- Carries 22 A (300 A for 1 s) between two 2.5 mm² wires; 500,000 a year.
- Datum: centre of the first jumper spring, at the bar's mid-thickness; x along the block, z up. The second sits at (15.0, −3.1), tilted 40° down to the right.
- Jumper springs: knees 1.75 wide press outward at ±2.25; 1.6 pins enter at ±2.75.
- Clamp springs: centres (−20.7, 3.7) and (24.7, −3.4). Each needs the bar sloping 25° down and outward, mid-thickness 4.85 away.
- From each centre, measured outward and up: the fixed leg hooks under an edge at (−1.9, −6.1); the free leg, 2.8 wide, needs a contact wall at (2.8, −8.2), along a wire lying 40° from upright.
- A pulled 4 mm² wire presses on that wall with about 44 N, some 3 below the bar.
- Housing slot 1.4 high, 4.5 wide; crush ribs leave 0.8.

The current must pass the jumper sockets, so they set the section. In tinned ETP copper 1.0 × 4.4, a 1.9 hole leaves 2.5 mm², as much as the wire. Each socket hole runs out into a 1.7 hole for the pin, and the spring's knee seats just short of where the two meet.

The bar is stamped from strip and bent with inside radii of 1.0. Two 1.5 pilot holes locate the strip in the die.

Each clamp window is 3.0 wide, 0.1 clear of the leg on each side. Its rim is turned down as a collar 1.0 high and 0.65 thick. The collar gives the fixed leg its edge and brings the section beside the window to 2.7 mm².

On a thick wire the load lands below that collar, so the contact wall runs on as a lip 3.5 long and 2.4 wide. Its root stays 1.0 thick: 44 N × 2 mm / (2.4 × 1²/6) is 220 MPa, near the limit of hard-rolled copper, so the pull needs a test. The tip, which bends least, is coined to 0.4.

CAD program (build123d, mm):

```python
"""Middle bar."""

import math
from functools import cache
from build123d import *

WALL = 0.7
LEAN, STEEP = 25, 40  # bar ends, from level; shoulders, from level, and wires, from upright
LEVELS = {
    "top": dict(z=61.3, clamps=[(-13.1, 3.7), (8.6, 4.1)], shoulder=None, pilots=[-7.4], pads=[-6.3]),
    "middle": dict(z=42.3, clamps=[(-20.7, 3.7), (24.7, -3.4)], shoulder=(1, 11.3, 4.8), pilots=[-8, 5.6], pads=[-15, 9]),
    "bottom": dict(z=24.7, clamps=[(-36, -4.1), (32.5, -4.6)], shoulder=(-1, -22.3, 5.7), pilots=[-8, 5.6], pads=[-15, 9]),
}
BAR_T, BAR_W, BAR_R = 1.0, 4.4, 1.0
BAR_DROP, BAR_END = 4.85, 7.9  # the bar's middle under the clamp's datum, and its end down the slope
COLLAR_H, COLLAR_T = 1.0, 0.65
LIP_H, LIP_W = 3.5, 2.4  # the contact wall runs on, so that the clamping edge faces copper on the thickest wire too
LIP_TIP, LIP_TAPER = 0.4, 2.6  # the lip keeps the bar's thickness at its root and is coined thinner toward its tip
WINDOW_W, WINDOW_R = 3.0, 0.2
SOCKET_X, SOCKET_D, SEAT_D = 2.75, 1.7, 1.9  # a jumper socket: on each side a hole for a round pin of 1.6, run into one for the spring's tongue
PILOT_D = 1.5
SPRING_T = 0.3
KINK_R = 1.35
LOOP_R, LOOP_Z = 1.5, 1.2
NECK_L, NECK_IN = 3.05, 18
RAMP_L, RAMP_OUT = 1.5, 32  # the free leg's slant below its waist, from upright
HOOK_BEND = 65
HOOK_L = 0.4
LEG_L = 3.55
LEG_OUT = 18
KNEE_X = 2.25
TIP_W = 1.75
SOCKET_HOLES = [(SOCKET_X, SOCKET_D), (KNEE_X - math.sqrt(SEAT_D ** 2 - TIP_W ** 2) / 2, SEAT_D)]  # the knee seats with both its edges


def sin(angle):
    return math.sin(math.radians(angle))


def cos(angle):
    return math.cos(math.radians(angle))


def tan(angle):
    return math.tan(math.radians(angle))


def placed(points, at=(0, 0), lean=0, side=1):
    """The points leaned outward, mirrored for the left side (-1) and moved to at."""
    return [(at[0] + side * (x * cos(lean) + z * sin(lean)), at[1] - x * sin(lean) + z * cos(lean), *r) for x, z, *r in points]


def frame(at=(0, 0), lean=0, side=1):
    """The same for solids."""
    return Pos(at[0], 0, at[1]) * Rot(0, 0, 90 - 90 * side) * Rot(0, lean, 0)


def both_sides(points):
    return points + placed(points, side=-1)[::-1]


def strip(points, width=WALL, radius=WALL):
    with BuildSketch() as band:
        with BuildLine():
            FilletPolyline(points, radius=radius) if len(points) > 2 else Line(points)
        trace(line_width=width)
    return band.sketch


def clamps(level, z=0):
    return [((x, z + up), 0, side) for side, (x, up) in zip((-1, 1), LEVELS[level]["clamps"])]


def sockets(level, z=0):
    places = [((0, z), 0, 1)]
    if LEVELS[level]["shoulder"]:
        side, knee, down = LEVELS[level]["shoulder"]
        places.append((placed([(down, 0)], (knee, z), STEEP, side)[0], STEEP, side))
    return places


def bar_line(level, z=0, end=BAR_END):
    """The bar's centre line from left to right."""
    shoulder, line = LEVELS[level]["shoulder"], []
    for at, _, side in clamps(level, z):
        steep = bool(shoulder) and shoulder[0] == side
        start, slope = ((shoulder[1], z), STEEP) if steep else ((0, z), 0)
        above = side * (start[0] - at[0]) * sin(LEAN) + (z - at[1]) * cos(LEAN) + BAR_DROP
        knee = placed([(above / sin(slope - LEAN), 0)], start, slope, side)
        line += ([start] * steep + knee + placed([(end, -BAR_DROP)], at, LEAN, side))[::side]
    return line


HEEL_X = -LOOP_R - KINK_R + (KINK_R - SPRING_T / 2) * cos(STEEP)
FIXED_L = (BAR_DROP + BAR_T / 2 + COLLAR_H + HEEL_X * sin(LEAN)) / cos(LEAN) - (KINK_R - SPRING_T / 2) * sin(STEEP)


@cache
def clamp_path():
    """From the hook under the bar, up the fixed leg, round the loop and down to the clamping edge."""
    with BuildLine():
        fixed = Line((-LOOP_R, -FIXED_L), (-LOOP_R, LOOP_Z))
        heel = JernArc(fixed @ 0, -(fixed % 0), KINK_R, -HOOK_BEND)
        hook = PolarLine(heel @ 1, HOOK_L, direction=heel % 1)
        loop = JernArc(fixed @ 1, fixed % 1, LOOP_R, -180 - NECK_IN)
        neck = PolarLine(loop @ 1, NECK_L, direction=loop % 1)
        waist = JernArc(neck @ 1, neck % 1, KINK_R, NECK_IN + RAMP_OUT)
        ramp = PolarLine(waist @ 1, RAMP_L, direction=waist % 1)
        knee = JernArc(ramp @ 1, ramp % 1, KINK_R, LEG_OUT - RAMP_OUT)
        leg = PolarLine(knee @ 1, LEG_L, direction=knee % 1)
    return [hook, heel, fixed, loop, neck, waist, ramp, knee, leg]


def bar_ends(level):
    return [frame(at, LEAN, side) * Pos(0, 0, -BAR_DROP) for at, _, side in clamps(level)]


def collar(wall, z0, z1):
    """The clamp window, widened by wall: one end is upright behind the fixed leg, the other lies along the wire at the clamping edge, under a lead-in."""
    tip = clamp_path()[-1] @ 1 + Vector(cos(LEG_OUT), sin(LEG_OUT)) * SPRING_T / 2
    (edge_x, edge_z), = placed([(tip.X, tip.Y)], (0, BAR_DROP), -LEAN)
    with BuildPart() as plug:
        for z in sorted({z0, 0, z1}):
            inner = (HEEL_X - wall - (z - BAR_DROP) * sin(LEAN)) / cos(LEAN)
            outer = edge_x + (z - edge_z) * tan(STEEP - LEAN) + wall / cos(STEEP - LEAN) + max(z, 0)
            with BuildSketch(Plane.XY.offset(z)), Locations(((inner + outer) / 2, 0)):
                RectangleRounded(outer - inner, WINDOW_W + 2 * wall, WINDOW_R + wall)
        loft(ruled=True)
    return plug.part


def drawn_collar():
    """The outside of the collar and its contact lip."""
    with BuildPart() as drawn:
        add(collar(BAR_T, -BAR_T / 2 - LIP_H, 0))
        with Locations((BAR_END / 2, 0)):
            Box(BAR_END, LIP_W, 3 * LIP_H, align=(Align.MIN, Align.CENTER, Align.CENTER), mode=Mode.INTERSECT)
        tip = drawn.faces().sort_by(Axis.Z)[0]
        chamfer(tip.edges().sort_by(Axis.X)[-1], BAR_T - LIP_TIP, LIP_TAPER, reference=tip)
        add(collar(COLLAR_T, -BAR_T / 2 - COLLAR_H, 0))
    return drawn.part


level = "middle"

with BuildPart() as socket:
    with BuildSketch():
        for x, d in SOCKET_HOLES:
            with Locations(both_sides([(x, 0)])):
                Circle(d / 2)
    extrude(amount=BAR_T, both=True)
with BuildPart() as bar:
    with BuildSketch(Plane.XZ):
        add(strip(bar_line(level), BAR_T, BAR_R + BAR_T / 2))
    extrude(amount=BAR_W / 2, both=True)
    with Locations(bar_ends(level)):
        add(drawn_collar())
        add(collar(0, -BAR_T - LIP_H, BAR_T), mode=Mode.SUBTRACT)
    with Locations([frame(*place) for place in sockets(level)]):
        add(socket.part, mode=Mode.SUBTRACT)
    with Locations([(x, 0, 0) for x in LEVELS[level]["pilots"]]):
        Cylinder(PILOT_D / 2, 2 * BAR_T, mode=Mode.SUBTRACT)

result = bar.part
```
